A sack gripper's jaws carry round steel tines, 14.3 mm thick and 160 mm long, that reach under the sack; each needs a hanger to join it to two horizontal bars. With the tine's axis as datum, the 25.4 mm square bars are centred 33 and 158 mm above it and have M6 threads, and the tine's end has an M8 thread. Hangers dip between conveyor rollers with 50 mm gaps. A lumpy sack can leave one tine with 250 N at its tip, and tines get bent in use and are changed on site. With 14 in each gripper, 2,100 are wanted a year.

The tine stands out squarely from its hanger, so 250 N at its tip bends the hanger with 250 × 166 = 41.6 N m. A flat bar of 6061-T6, 25.4 × 12.7 mm, takes that at 94 MPa across its weakest hole, well under the alloy's yield of about 240 MPa.

The width matches the bars and leaves 12 mm on each side in a 50 mm gap. It is also a stock size, so the piece is only sawn to 188 mm, drilled and powder-coated. Nothing is milled, which matters at 2,100 a year.

Two 6.6 mm holes take the M6 screws to the bars. They lie 125 mm apart, so the bending pulls on the upper screw with only about 330 N. A 9 mm hole takes the tine's M8 screw from behind. A bent tine comes off with one screw and a damaged finger with two, while its neighbours stay in place. The ends run 15 mm past the outer holes.

The model, in CadQuery:

```python
"""Finger."""

import cadquery as cq

CLEAR = {3: 3.4, 4: 4.5, 5: 5.5, 6: 6.6, 8: 9, 10: 11, 12: 13.5, 14: 15.5, 16: 17.5}
BAR = 25.4
BAR_DROPS = (70, 195)
TINE_DROP = 228
FINGER_T, FINGER_OVER = 12.7, 15


def make_finger():
    """The origin is the tine's axis; y runs up to the bars."""
    length = TINE_DROP - BAR_DROPS[0] + 2 * FINGER_OVER
    return (
        cq.Workplane("XY", origin=(0, -FINGER_OVER, 0))
        .box(BAR, length, FINGER_T, centered=(True, False, False))
        .copyWorkplane(cq.Workplane("XY", origin=(0, 0, FINGER_T)))
        .pushPoints([(0, TINE_DROP - drop) for drop in BAR_DROPS])
        .hole(CLEAR[6], FINGER_T)
        .copyWorkplane(cq.Workplane("XY", origin=(0, 0, FINGER_T)))
        .pushPoints([(0, 0)])
        .hole(CLEAR[8], FINGER_T)
    )


result = make_finger()
```
